- Shuts the grease room of a small bevel gear block in a robot's wrist drive.
- Datum: centre of the block's flat face, which is 42 mm wide and 40 mm high. The opening in it is 36 mm wide and 25 mm high.
- A 1 mm rubber gasket lies between, squeezed to 0.85 mm.
- The block has M3 threads at ±16 mm both ways.
- A wall stands 6.6 mm in front of the face, and the block may slide 1.5 mm toward it when its belt is slackened.
- The grease is not under pressure. The block sits behind another cover, out of sight.
- It comes off only when the gears are set or greased afresh.
- Two per robot, 200 a year.

Depth is the tight limit here. With the block slid fully forward, 5.1 mm remain for gasket, lid and screw heads. M3 button heads take 1.65 mm and the gasket 0.85 mm, so a 2 mm lid brings the stack to 4.5 mm.

A flat plate is all that is needed. I cut it by laser from 5052-H32 sheet and deburr it, so that no burr cuts the gasket. It lies hidden and dry, so it stays unpainted.

The lid is 40 mm square with 4 mm corners, no larger than the block's face, and overlaps the opening by 2 mm at the sides and 7.5 mm above and below. Four 3.4 mm holes match the threads. They sit in the corners, clear of the opening, and the 32 mm between screws is short enough for 2 mm sheet to press the gasket evenly.

The model, in FreeCAD:

```python
"""Block lid. Its back lies on Z = 0, on the squeezed gasket, 0.85 mm in front of the datum; Z points away from the block."""

import FreeCAD as App
import Part
from FreeCAD import Vector


def grid(us, vs):
    return [(u, v) for u in us for v in vs]


def both(size):
    return -size, size


def square(side, r, thickness):
    box = Part.makeBox(side, side, thickness, Vector(-side / 2, -side / 2, 0))
    corners = [e for e in box.Edges if abs(e.CenterOfMass.z - thickness / 2) < 1e-6]
    return box.makeFillet(r, corners)


CLEAR = {2.5: 2.9, 3: 3.4, 4: 4.5, 5: 5.5, 6: 6.6, 8: 9, 10: 11, 12: 13.5, 16: 18}
LID_T = 2
BLOCK_LID_SCREWS = grid(both(16), both(16))

piece = square(40, 4, LID_T)
windows = [Part.makeCylinder(CLEAR[3] / 2, LID_T + 2, Vector(u, v, -1)) for u, v in BLOCK_LID_SCREWS]

result = piece.cut(windows)
Part.show(result)
```
